- Hand grip on the screwed pin that locks a cargo drone's arm open. It is turned by hand, with gloves on, at every set-up.
- The pin ends in a knurled stub, 12.14 mm over the knurl and 10 mm long. The stub stands on a collar of 22 mm diameter and 7 mm length.
- Behind the collar is the flat flank of a bracket. The knob must not rub on it.
- Tightening torque is 5 N m. The pin is also pulled straight out by this grip.
- Outdoors, rain and dirt.
- Every gram flies, so keep it light.
- 400 a year.

At 5 N m, a 50 mm diameter needs 200 N of friction round the rim. A smooth rim misses this in the rain: at a friction coefficient of about 0.2, a wet glove would have to press on it with 1,000 N in all, more than most hands can. The rim therefore has twelve flutes, 3 mm deep, whose flanks are steeper than 45° over their outer 2 mm. At 45° and the same 0.2, each newton of inward press on a flank holds (1 + 0.2) / (1 - 0.2) = 1.5 N. Even with only a third of the press on the flanks, the rim holds (1.5 + 2 x 0.2) / 3 = 0.63 N for each newton. At the flanks' inner radius of 23 mm, 5 N m is 217 N, so the glove has to press with about 340 N in all: 170 N each from fingers and palm, which a gloved hand can give. The length of 38 mm lets the fingers close round it for the straight pull.

Only the stub needs solid metal. The floor is therefore 10 mm thick, the stub's full length, and the rest is a cup with a 5 mm wall, of which 2 mm remain under the flutes. That leaves about 83 g of aluminium, less than half of a solid knob. The bore is reamed to 12 mm, so the knurl bites by 0.14 mm on the diameter and carries the torque without a cross pin. A 0.5 mm chamfer starts the press.

The floor seats on the collar, which holds the knob 7 mm off the bracket. All but the flutes is round, so it is turned from 6061 bar and anodised against the weather. A driven 8 mm ball-nosed cutter mills the flutes in the same lathe while the bar is still solid. The outer edges are chamfered for the hand, and those of the flutes are brushed round before the anodising.

The part in build123d (millimetres):

```python
"""Lock knob."""

from build123d import *

KNOB_D = 50
KNOB_L = 38
KNOB_WALL = 5
KNOB_FLOOR = 10
KNOB_BORE = 12
FLUTES = 12
FLUTE_R = 4
FLUTE_DEPTH = 3


def shape(face, points, radius=0):
    """A closed outline on a face, with all of its corners rounded alike."""
    turn = sum(a[0] * b[1] - a[1] * b[0] for a, b in zip(points, [*points[1:], points[0]]))
    with BuildSketch(face) as outline:
        Polygon(*(points if turn > 0 else points[::-1]), align=None)
        if radius:
            fillet(outline.vertices(), radius)
    return outline.sketch


def turned(profile):
    """A solid of revolution about z from (radius, z) corners."""
    revolve(shape(Plane.XZ, profile), Axis.Z)


r, bore = KNOB_D / 2, KNOB_BORE / 2
with BuildPart() as knob:
    turned([(bore + 0.5, 0), (r - 1, 0), (r, 1), (r, KNOB_L - 0.6), (r - 0.6, KNOB_L), (r - KNOB_WALL, KNOB_L), (r - KNOB_WALL, KNOB_FLOOR), (bore, KNOB_FLOOR), (bore, 0.5)])
    # Flutes give a wet glove flanks to push on; their edges are brushed round
    with PolarLocations(r + FLUTE_R - FLUTE_DEPTH, FLUTES):
        Cylinder(FLUTE_R, 3 * KNOB_L, mode=Mode.SUBTRACT)

result = knob.part
```
